A mower's blade motor rides in a threaded cup; turning the cup sets the cutting height. Two of these parts, on opposite sides, hold the setting.

In mm, from the cup's axis (x and y) and from the lawn (z):
- Fixed by two 2.9 screws on boss faces at y 38.7, x 22, z 129 and 158. The bosses are 6 in diameter.
- The cup's thread has 12 notches round it, with roots at radius 33.8 and crests at 35.5. Their flanks lean 65° from the radius.
- This notched band is about 18 high. It moves from z 109–127 to z 154–172 over one turn.
- It is reached through a window at x ±6.5, z 113.5 to 173.5.
- The cup's weight tries to unwind it with 0.08 N m, and the motor shakes it. An owner's hand key should need no more than 1.5 N m.
- Damp air; 8,000 a year.

Because the notched band climbs 45 mm, a ball or pin at one height would lose it. A leaf taller than the travel always meets it, so the spring is a strip 57 mm high, from z 115 to 172.

It is 0.3 mm hard 301 stainless, blanked from strip and then formed. From the screws it runs flat, then bends in at 45 degrees to a rounded nose and out again, so it rides over the crests both ways. The nose is formed to press about 0.5 mm into the notch.

The free length is 19 mm, which gives 3 × 193,000 × 0.128 / 19³ = 11 N/mm. That is about 6 N at rest, and 23 N on a crest, 2.1 mm out, if the leaf is clamped and pressed evenly along its whole height. The stress is then about 500 MPa. But only two screw heads, each about 5.5 mm wide, hold the leaf, so beside them the stress is well above that, and the margin to the strip's yield is not shown. Before the tool is made, samples must be clicked round many times and show no set at the screws. On the flanks two leaves resist with up to 2 × 23 × 0.47 × 0.035 = 0.76 N m before friction, which is easy with a key.

They hold less near the ends of the travel. At the lowest cut the band presses only from z 115 to 127, on average 22.5 mm below the leaf's middle, which makes the leaf about 1 + 12 × 22.5² / 57² = 2.9 times softer. That leaves roughly 0.76 / 2.9 = 0.26 N m, three times the cup's 0.08 N m, and somewhat less because the screws hold the leaf at two spots. The same samples must show that the lowest and highest clicks hold with the motor running.

The part in FreeCAD (millimetres):

```python
"""Detent spring."""

import FreeCAD as App
import Part
from FreeCAD import Vector

LEAF_T, LEAF_R, LEAF_Y, LEAF_Z, LEAF_SCREW_X, LEAF_SCREW_Z, LEAF_TIP_Y = 0.3, 1.2, 38.7, (115, 172), 22, (129, 158), 33  # the tip is drawn free, 0.5 into its notch


def strip(points, thickness, radii):
    """The side view of a bent strip: its middle runs through points, with those inner bend radii."""
    points = [Vector(x, y, 0) for x, y in points]
    ways = [(b - a).normalize() for a, b in zip(points, points[1:])]
    normals = [Vector(-way.y, way.x, 0) for way in ways]
    edges, ends = [], []
    for offset in (-thickness / 2, thickness / 2):
        first = start = points[0] + normals[0] * offset
        for point, radius, n1, n2 in zip(points[1:-1], radii, normals, normals[1:]):
            turn = 1 if n1.cross(n2).z > 0 else -1
            inward = (n1 + n2).normalize() * turn
            centre = point + inward * ((radius + thickness / 2) / inward.dot(n1 * turn))
            r = radius + thickness / 2 - turn * offset
            a, b, c = [centre - d * r for d in (n1 * turn, inward, n2 * turn)]
            edges += [Part.LineSegment(start, a).toShape(), Part.Arc(a, b, c).toShape()]
            start = c
        last = points[-1] + normals[-1] * offset
        edges.append(Part.LineSegment(start, last).toShape())
        ends.append((first, last))
    edges += [Part.LineSegment(a, b).toShape() for a, b in zip(*ends)]
    return Part.Face(Part.Wire(Part.sortEdges(edges)[0]))


LEAF_MIDDLE = LEAF_Y + LEAF_T / 2
LEAF_LINE = [(LEAF_SCREW_X + 4, LEAF_MIDDLE), (LEAF_MIDDLE - LEAF_TIP_Y, LEAF_MIDDLE), (0, LEAF_TIP_Y), (-4, LEAF_TIP_Y + 4)]

profile = strip(LEAF_LINE, LEAF_T, (LEAF_R, LEAF_R))
profile.translate(Vector(0, 0, LEAF_Z[0]))
leaf = profile.extrude(Vector(0, 0, LEAF_Z[1] - LEAF_Z[0]))
for z in LEAF_SCREW_Z:
    leaf = leaf.cut(Part.makeCylinder(3.2 / 2, 2, Vector(LEAF_SCREW_X, LEAF_Y - 1, z), Vector(0, 1, 0)))

result = leaf
Part.show(result)
```
